Please design the piece that holds a gearmotor inside a robot's body and ties deck to lid beside it. Take the motor's output axis as datum: x forward, z up.

The deck's underside is at z 15 and the lid's inner face at z -15. The gearbox offers a flat face with two through holes for M3 screws at x 20.5, z ±8.75; the screws stand 3.7 mm out of that face. A locating peg, 4 mm thick and 2 mm long, stands out at x 11, z 0. A cell holder begins 5.4 mm from the gearbox face.

The deck has holes for M3 screws at x -2.5 and 12.5, and the lid has one at x 5.5. All three lie 2.5 mm from the gearbox face, and their screws reach in by 5 to 5.5 mm. The motor's stall torque is 0.08 N m. Two per robot, 6,000 a year.

Screws arrive from three sides, and only 5.4 mm is free beside the gearbox. A solid block gives all of them a thread. I saw it from 5 mm flat bar of aluminium 6061, which leaves 0.4 mm to the cell holder and needs no milling of the faces.

The block is 30 mm high, so it stands between deck and lid as a spacer. It runs from x -7 to 25, which leaves 3 mm of metal beyond the outermost threads at both ends.

The motor's two M3 threads go right through the 5 mm. The threads for deck and lid run upright in the middle of the thickness, with 1 mm of metal on each side. They are 7 mm deep in holes drilled 9 mm, so no screw bottoms. The peg enters a 4.5 mm hole with play, because the two screws already place the motor.

CAD program (CadQuery, mm):

```python
"""Motor block. Stands between deck and lid beside a gearmotor; its origin lies on the motor's axis"""

import cadquery as cq

SPAN = 97  # between the axles of a track
MID_X = -SPAN / 2
ROOM_H = 30  # between deck and lid
BLOCK_SCREWS_X = (-51, -36)
MOTOR_HOLES_X = 20.5
MOTOR_HOLES_PITCH = 17.5
MOTOR_PEG_X = 11
BLOCK_L, BLOCK_T, BLOCK_X = 32, 5, 9  # x counts from the motor's axis
BLOCK_LID_X, BLOCK_PEG_HOLE, BLOCK_THREAD_L, BLOCK_DRILL_L = 5.5, 4.5, 7, 9
SIDES = (-1, 1)  # lower, upper


def both_sides(x, y):
    return [(x, side * y) for side in SIDES]


def half_section(*points):
    """An outline of (radius, z) points, to be revolved about Z."""
    return cq.Workplane("XZ").polyline(points).close()


BLOCK_TOP_HOLES = [x - MID_X for x in BLOCK_SCREWS_X]


def tapped_hole(d, pitch, thread_l, drill_l):
    """A blind thread down from z = 0, with the tap drill's hole and point below it."""
    core = (d - pitch) / 2
    section = half_section((0, 0), (0, -drill_l - 0.6 * core), (core, -drill_l), (core, -thread_l), (d / 2, -thread_l), (d / 2, 0))
    return section.revolve(360, (0, 0, 0), (0, 1, 0))


thread = tapped_hole(3, 0.5, BLOCK_THREAD_L, BLOCK_DRILL_L)
motor_holes = (
    cq.Workplane("XZ")
    .pushPoints(both_sides(MOTOR_HOLES_X, MOTOR_HOLES_PITCH / 2))
    .circle(3 / 2)  # M3
    .extrude(BLOCK_T, both=True)
)
peg_hole = (
    cq.Workplane("XZ")
    .center(MOTOR_PEG_X, 0)
    .circle(BLOCK_PEG_HOLE / 2)  # takes the gearbox's peg
    .extrude(BLOCK_T, both=True)
)
block = (
    cq.Workplane("XY")
    .box(BLOCK_L, BLOCK_T, ROOM_H)
    .translate((BLOCK_X, 0, 0))
    .cut(motor_holes)
    .cut(peg_hole)
)
for x in BLOCK_TOP_HOLES:
    block = block.cut(thread.translate((x, 0, ROOM_H / 2)))
block = block.cut(thread.rotate((0, 0, 0), (1, 0, 0), 180).translate((BLOCK_LID_X, 0, -ROOM_H / 2)))

result = block
```
